- Floor of a robot mower's charging station, pegged flat on the lawn; the mower climbs it from the front.
- Datum: centreline x, docked drive axle y, lawn z; the mower enters toward +y.
- Drive tyres, 224 mm across, stand at x ±168 to ±212, castors at (±95, 344), all at z 12.
- Mower's skirts, measured at z 50: 399 mm apart outside at y 270, 395 at y 325. Charging needs them centred to about 3 mm.
- Hollow tower: outside 360 mm wide, y 505 to 690, corners R14, wall 4, foot at z 10.5; fixed at (±188, 530) and (±188, 665). Rain must not run in under it.
- Circuit board in the tower: underside at z 22, holes at (±45, 584) and (±45, 616).
- Garage rails leave x ±246 free.
- Load: the mower's 131 N. Sun, frost, wet grass. 50,000 a year.

The plate has to be low, stiff and shaped on both faces, and 50,000 a year pays for one large mould. It is injection moulded in PP-GF30, which stands wet ground.

The 4.5 mm skin lies on 2.6 mm ribs that reach down to the lawn, so the ground carries the mower. One rib runs under each tyre's inner edge, at x ±170. The edges are bevelled at 45° for the climb. Cross ribs, 1.5 mm high and 14 mm apart, give the tyres grip. Behind them two raised lanes keep the castors at the same 12 mm.

Kerbs 50 mm high close in from 410 to 394 mm apart and leave the skirts about 3 mm a side. An upstand of 10 mm fits inside the tower with 0.3 mm of play. It locates the tower and turns back water that creeps under its foot. Four bosses carry the board. Eight 12 mm holes take the ground pegs. The front two, at (±140, 7), lie between the tracks of tyres and castors, where a head up to 40 mm wide stays clear of both. Farther out, at (±211, 7), they would reach 7 mm under the docked tyres, and a peg's head there would lie on the grip ribs and lift the tyre by its own thickness.

The part in FreeCAD (millimetres):

```python
"""Station plate."""

import math
import FreeCAD as App
import Part
from FreeCAD import Vector

DRAFT, CORE_DRAFT = 1, 0.6
COVE, RIB_ROOT = 2, 1.2  # radii of inside corners: between walls, and at the roots of ribs
PILOT = {2.9: 2.3, 3.5: 2.8, 4.2: 3.3}  # cored holes for thread-forming screws
CLEAR = {2.9: 3.4, 3.5: 4, 4.2: 4.6, 4: 4.5}
CASTOR_AT = (95, 368)
PLATE_W, PLATE_L, PLATE_FRONT, PLATE_R, PLATE_H, PLATE_WALL = 460, 852, -108, 70, 12, 4.5
GRIP_RIB_PITCH, GRIP_RIB_H, LANE_W, LANE_Y = 14, 1.5, 24, (136, 400)
KERB_X, KERB_Y, KERB_Z, KERB_OUT = (205, 197), (150, 484), 50, 218  # the kerbs close in on the mower's skirts
ANCHORS = [(140, 7), (150, 105), (211, 560), (150, 722)]  # the front pegs stand between the tracks of tyres and castors
TOWER_X = 180
TOWER_Y = (505, 690)
STATION_WALL = 4
TOWER_SCREWS = [(188, 530), (188, 665)]
UPSTAND_H = 10
DOCK_BOARD_Y = 600
DOCK_BOARD_Z = 22
DOCK_HOLES = (45, 16)


def tan(angle):
    return math.tan(math.radians(angle))


def both(points):
    """Places on the right, and their mirror images."""
    return [(side * p[0], *p[1:]) for p in points for side in (1, -1)]


def four(x, y, about=0):
    return both([(x, about - y), (x, about + y)])


def outline(corners, z, grow=0):
    """A wire at height z through corners (x, y, radius), counter-clockwise; grow moves all its edges outward."""
    arcs, ends = [], []
    for k, (x, y, r) in enumerate(corners):
        here = Vector(x, y, 0)
        a = (here - Vector(*corners[k - 1][:2], 0)).normalize()
        b = (Vector(*corners[(k + 1) % len(corners)][:2], 0) - here).normalize()
        turn = a.getAngle(b)
        p = Vector(x, y, z) + Vector(a.y + b.y, -a.x - b.x, 0) * (grow / (1 + a.dot(b)))
        radius = r + grow if r else 0
        reach = radius * math.tan(turn / 2)
        start, end = p - a * reach, p + b * reach
        ends.append((start, end))
        if radius:
            middle = p + (b - a).normalize() * (radius / math.cos(turn / 2) - radius)
            arcs.append(Part.Arc(start, middle, end).toShape())
        else:
            arcs.append(None)
    edges = []
    for k, arc in enumerate(arcs):
        edges.append(Part.LineSegment(ends[k - 1][1], ends[k][0]).toShape())
        if arc:
            edges.append(arc)
    return Part.Wire(edges)


def oblong(x, y0, y1, r=0, grow=0, at=0):
    """Corners of an oblong from -x to x about at, and from y0 to y1."""
    x, y0, y1 = x + grow, y0 - grow, y1 + grow
    r = r + grow if r else 0
    return [(at + x, y0, r), (at + x, y1, r), (at - x, y1, r), (at - x, y0, r)]


def prism(corners, z0, z1, draft=DRAFT):
    """An outline carried from z0 to z1; it narrows on the way by its draft."""
    return Part.makeLoft([outline(corners, z0), outline(corners, z1, -abs(z1 - z0) * tan(draft))], True, True)


def pin(d, z0, z1, at=(0, 0), draft=0):
    """Round, d across at z1, and wider toward z0 by its draft."""
    base, way, h = Vector(*at, z0), Vector(0, 0, z1 - z0), abs(z1 - z0)
    if draft:
        return Part.makeCone(d / 2 + h * tan(draft), d / 2, h, base, way)
    return Part.makeCylinder(d / 2, h, base, way)


def boss(screw, root, tip, at):
    return pin(2 * screw, root, tip, at, 0.7)


def pilot(screw, mouth, floor, at):
    """The cored hole for a thread-forming screw, with its lead-in."""
    down = Vector(0, 0, -1)
    r = PILOT[screw] / 2 + 0.05
    depth = mouth - floor
    lead_in = Part.makeCone(r + 0.4, r, 0.6, Vector(*at, mouth), down)
    core = Part.makeCone(r, r - depth * tan(CORE_DRAFT), depth - 0.6, Vector(*at, mouth - 0.6), down)
    return lead_in.fuse(core)


def edges_at(shape, z):
    """The edges that lie at one height."""
    return [e for e in shape.Edges if all(abs(v.Z - z) < 1e-3 for v in e.Vertexes)]


def softened(solid, z, radius):
    """Rounds the edges that lie at one height."""
    return solid.makeFillet(radius, edges_at(solid, z))


PLATE_TOP = PLATE_H - GRIP_RIB_H


def plate_body(inset=0):
    """A low slab with bevelled edges, and a guide kerb on each side."""
    plan = oblong(PLATE_W / 2, PLATE_FRONT, PLATE_FRONT + PLATE_L, PLATE_R, -inset * math.sqrt(2))
    slab = prism(plan, 0, PLATE_TOP - inset, 45)
    (mouth, throat), (y0, y1) = KERB_X, KERB_Y
    rings = [outline([(out, near, 5), (out, far, 5), (throat - lean, far, 5), (mouth - lean, near, 5)], z, -0.8 * inset)
             for lean, out, near, far, z in (
                 (4, PLATE_W / 2 - 3, y0 - 4 - inset / 2, y1, 2 - inset / 2),
                 (0, KERB_OUT, y0 + 22 - inset / 2, y1 - 6, KERB_Z - inset))]
    kerb = softened(Part.makeLoft(rings, True, True), KERB_Z - inset, 2.5 - 0.4 * inset)
    return slab.multiFuse([kerb, kerb.mirror(Vector(0, 0, 0), Vector(1, 0, 0))])


def tower_plan(grow=0):
    return oblong(TOWER_X, *TOWER_Y, 14, grow)


under = PLATE_TOP - PLATE_WALL
part = plate_body()
kerb_feet = [e for e in edges_at(part, PLATE_TOP) if KERB_Y[0] < e.CenterOfMass.y < KERB_Y[1]]
part = part.makeFillet(COVE, kerb_feet)

# Ribs for the wheels to grip; they run out over the bevel
rib = [(-4, 0.5), (4, 0.5), (3.6, PLATE_TOP - 0.3), (2, PLATE_H), (-2, PLATE_H), (-3.6, PLATE_TOP - 0.3)]
strips = []
for k in range(-6, 10):
    points = [Vector(-PLATE_W / 2, k * GRIP_RIB_PITCH + y, z) for y, z in rib]
    strips.append(Part.Face(Part.makePolygon(points + points[:1])).extrude(Vector(PLATE_W, 0, 0)))
grip = prism(oblong(PLATE_W / 2, PLATE_FRONT, 300, PLATE_R, -2), 1, PLATE_H + 1, 32).common(Part.makeCompound(strips))
part = part.multiFuse(grip.Solids)
part = part.cut(plate_body(PLATE_WALL))
part = part.multiFuse([prism(oblong(LANE_W / 2, *LANE_Y, 6, at=x), PLATE_TOP - 0.5, PLATE_H, 45) for x, _ in both([CASTOR_AT])])  # lanes for the castors

# Ribs below
grid = [prism(oblong(1.3, PLATE_FRONT + 30, PLATE_FRONT + PLATE_L - 30, at=x), under + 1, 0) for x, in both([(x,) for x in (45, 110, 170)])]
grid += [prism(oblong(KERB_X[1] - 6, y - 1.3, y + 1.3), under + 1, 0) for y in range(-35, 700, 74)]
part = part.multiFuse(grid).removeSplitter()
roots = [e for e in edges_at(part, under)
         if abs(e.CenterOfMass.x) < KERB_X[1] - 5
         and abs(e.CenterOfMass.y - PLATE_FRONT - PLATE_L / 2) < PLATE_L / 2 - 29]
part = part.makeFillet(RIB_ROOT, roots)

# An upstand locates the tower, and keeps out the water that runs under its foot
upstand = prism(tower_plan(-STATION_WALL - 0.3), PLATE_TOP - 1, PLATE_TOP + UPSTAND_H, 2)
upstand = upstand.cut(softened(prism(tower_plan(-STATION_WALL - 3.6), PLATE_TOP, PLATE_TOP + UPSTAND_H, -2), PLATE_TOP, RIB_ROOT))
bosses = [boss(2.9, PLATE_TOP - 1, DOCK_BOARD_Z, p) for p in four(*DOCK_HOLES, DOCK_BOARD_Y)]
part = part.multiFuse([upstand] + bosses).removeSplitter()

holes = [pilot(2.9, DOCK_BOARD_Z, PLATE_TOP, p) for p in four(*DOCK_HOLES, DOCK_BOARD_Y)]
holes += [pin(12, 20, 0, p, 2) for p in both(ANCHORS)]
holes += [pin(CLEAR[4.2], under, PLATE_TOP, p) for p in both(TOWER_SCREWS)]

result = part.cut(holes)
Part.show(result)
```
